- 100,000 a year, for a small toy drone with two opposed rotors. This part drives the upper one, through the hollow shaft of the lower.
- Datum: a height 0.1 mm above the lower end of its bottom bearing.
- Plastic bearings, 1.62 mm bore: from -0.1 to 3.0 mm, and from 60.7 to 63.2 mm. The upper one turns the opposite way.
- Drive gear, 1.46 mm bore: 3.1 to 5.7 mm.
- Hollow shaft, 1.7 mm bore: 6.5 to 60.4 mm.
- Rotor head, 1.46 mm bore: 72.2 to 81.1 mm, closed at the top for this part.
- Torque 4.9 mN m, at most 6.5 mN m, at 3,140 rpm.
- Worst case: a child grabs the rotor, with 10 N sideways at a height of 82.7 mm. The part must spring back.

Bending decides this one, not torque. The grab acts 19.5 mm above the upper bearing and gives 195 N mm there. The bores fix the diameter at 1.5 mm, whose section modulus is 0.331 mm³, so the stress is 590 MPa. Annealed stainless would stay bent. Grade 420 hardened to 48 HRC springs back, and it also wears well in the plastic bearings. Torsion adds only about 10 MPa.

The shape is a plain rod, 81.1 mm long, from the bottom bearing to the end of the head's bore. One diameter serves everywhere. It has 0.12 mm of play in the bearings and a 0.04 mm press in gear and head, and it clears the hollow shaft by 0.1 mm all round.

A plain rod can be cropped from wire, and one blow forms the 0.2 mm chamfers that lead it into the bores. The seats of gear and head are knurled before hardening, so that they don't slip.

The part in FreeCAD (millimetres):

```python
"""Inner shaft."""

import FreeCAD as App
import Part
from FreeCAD import Vector

SHAFT_D = 1.5
SHAFT_EDGE = 0.2
CAP_FOOT = 65.5
UPPER_Z = 148.3
SHAFT_Z = CAP_FOOT + 0.1
SHAFT_TOP = UPPER_Z - 1.6


def rod(d, long, edge):
    shaft = Part.makeCylinder(d / 2, long)
    rims = [e for e in shaft.Edges if isinstance(e.Curve, Part.Circle)]
    return shaft.makeChamfer(edge, rims)


def make_inner_shaft():
    return rod(SHAFT_D, SHAFT_TOP - SHAFT_Z, SHAFT_EDGE)


result = make_inner_shaft()
Part.show(result)
```
